We want one pinion for two places: on each drive motor's output shaft, and on each brush axle. Four a machine, 80,000 a year.

Datum is the shaft's end face, outward positive. Both shafts are 8 mm hexagons with an M4 thread in the end; on the motor's, a 15 mm shoulder stands at −10.5. The pinion's journal runs in a 16 mm bush from +3 to +15, or in the brush bearing, whose bore widens from 15.7 mm at +4.5 to 15.9 mm at +16.

It meshes with an internal gear of 65 teeth, module 2, 20°, profile shift 0.3, at 52 mm centres, to give 5:1. Those teeth start at +17.3; ribs in the wheel stand at +39.5.

Torque is 0.9 N m rated and 1.4 N m at the current limit, at 120 rpm, flooded with pool water and some grit. No grease.

A ratio of 5:1 against 65 teeth gives 13 teeth. So few would be undercut, so I shift the profile by the same 0.3 as the ring gear, which also thickens their roots.

At 1.4 N m the teeth carry 1.4 / 0.013 = 108 N. About 14 mm of full mesh remains between the lead-ins: 108 / (14 x 2 x 0.3) = 13 MPa, with a form factor of about 0.3. Acetal takes that, runs wet without grease and moulds accurately.

Journal and teeth are one piece. The journal tapers from 15.6 mm at the teeth to 15.0 at its inner end, which gives the mould its draft and follows the brush bearing's bore.

A hexagon socket 10.3 mm deep takes the torque, and an M4 screw through a 3 mm web holds the pinion on. Its head lies in a deep pocket. That pocket, with a wider one under the teeth, keeps the walls near 3 mm, so the teeth don't sink as they cool.

The model, in CadQuery:

```python
"""Pinion. Z points outward from the journal's inner end, which lies at -10.3 from the shaft's end face.

Values named _X are measured along the axles from the machine's middle.
"""

import math
import cadquery as cq

DRAFT = 1
FINE_DRAFT = 0.6
MODULE = 2
SHIFT = 0.3
PINION_TEETH = 13
HEXAGON_SOCKET = 8.15
SHAFT_END_X = 160
PINION_X, PINION_HUB, PINION_WEB, PINION_POCKET, PINION_CORE = 149.7, 15.6, 3, 9, 16
GEAR_X, GEAR_WIDTH = 176.3, 19
TAP_CLEAR = 4.3


def tan(degrees):
    return math.tan(math.radians(degrees))


def polar(radius, degrees):
    return radius * math.cos(math.radians(degrees)), radius * math.sin(math.radians(degrees))


def post(tip, root, d, draft=DRAFT):
    """A drafted boss or core pin along Z, d across at its tip."""
    height = abs(tip - root)
    wide = d + 2 * height * tan(draft)
    return cq.Solid.makeCone(d / 2, wide / 2, height, cq.Vector(0, 0, tip), cq.Vector(0, 0, root - tip))


def turned(profile):
    """A ring or disc about Z from its (radius, z) section."""
    return cq.Workplane("XZ").polyline(profile).close().revolve(360, (0, 0, 0), (0, 1, 0))


def mouth(z, d, way, size):
    """What a lead-in takes from a bore of diameter d that opens at z, upward (1) or downward (-1)."""
    deep = z - way * (size + 0.2)
    return turned([(0, z), (d / 2 + size, z), (d / 2 - 0.2, deep), (0, deep)])


def shaft_end(z, d, way, size):
    """What a lead-in takes from a shaft of diameter d that ends at z, pointing up (1) or down (-1)."""
    return turned([(d / 2 - size, z), (d / 2 + 1, z), (d / 2 + 1, z - way * (size + 1))])


def hexagon(height, flats, draft):
    """A hexagon along Z, that wide across its flats at its tip."""
    corner = (flats / 2 + height * tan(draft)) / math.cos(math.radians(30))
    return (
        cq.Workplane("XY")
        .polyline([polar(corner, 30 + 60 * k) for k in range(6)])
        .close()
        .extrude(height, taper=draft)
    )


def gear_outline(teeth, root, tip, thicker, z):
    """Involute teeth at 20 degrees, the first on +X; thicker adds to each tooth on the pitch circle."""
    pitch, alpha = MODULE * teeth / 2, math.radians(20)
    base = pitch * math.cos(alpha)

    def involute(a):
        return math.tan(a) - a

    half = (MODULE * (math.pi / 2 + 2 * SHIFT * math.tan(alpha)) + thicker) / (2 * pitch) + involute(alpha)

    def flank(r):
        return math.degrees(half - involute(math.acos(min(base / r, 1))))

    def point(r, way, k):
        return cq.Vector(*polar(r, 360 * k / teeth + way * flank(r)), z)

    start = max(root, base)
    radii, edges = [start + (tip - start) * f for f in (0, 0.15, 0.4, 0.7, 1)], []
    for k in range(teeth):
        rising = [point(r, -1, k) for r in radii]
        falling = [point(r, 1, k) for r in radii[::-1]]
        edges += [
            cq.Edge.makeSpline(rising),
            cq.Edge.makeLine(rising[-1], falling[0]),
            cq.Edge.makeSpline(falling),
        ]
        gap = [falling[-1]]
        if root < base:
            gap += [point(root, 1, k), point(root, -1, k + 1)]
        gap.append(point(start, -1, k + 1))
        edges += [cq.Edge.makeLine(a, b) for a, b in zip(gap, gap[1:])]
    return cq.Wire.assembleEdges(edges)


def gear(teeth, root, tip, thicker, z_full, z_thin):
    """A toothed prism that thins by its draft from z_full to z_thin."""
    less = abs(z_full - z_thin) * tan(FINE_DRAFT)
    return cq.Solid.makeLoft(
        [
            gear_outline(teeth, root, tip, thicker, z_full),
            gear_outline(teeth, root - less, tip - less, thicker - 2.6 * less, z_thin),
        ],
        True,
    )


socket, teeth, end = SHAFT_END_X - PINION_X, GEAR_X - PINION_X, GEAR_X + GEAR_WIDTH - PINION_X
pitch, nose = MODULE * PINION_TEETH / 2, PINION_HUB / 2 - teeth * tan(FINE_DRAFT)
root, tip = pitch - MODULE * (1.25 - SHIFT), pitch + MODULE * (1 + SHIFT)

result = (
    turned([(0, 0), (nose - 0.5, 0), (nose, 0.5), (PINION_HUB / 2, teeth), (0, teeth)])
    .union(gear(PINION_TEETH, root, tip, -0.1, teeth, end))
    .cut(hexagon(socket, HEXAGON_SOCKET, FINE_DRAFT))
    .cut(mouth(0, HEXAGON_SOCKET, -1, 1))
    .cut(shaft_end(end, 2 * tip, 1, 2))
    .cut(cq.Workplane("XY").circle(TAP_CLEAR / 2).extrude(end))
    .cut(post(socket + PINION_WEB, end, PINION_POCKET))
    .cut(post(teeth + PINION_WEB, end, PINION_CORE))
)
```
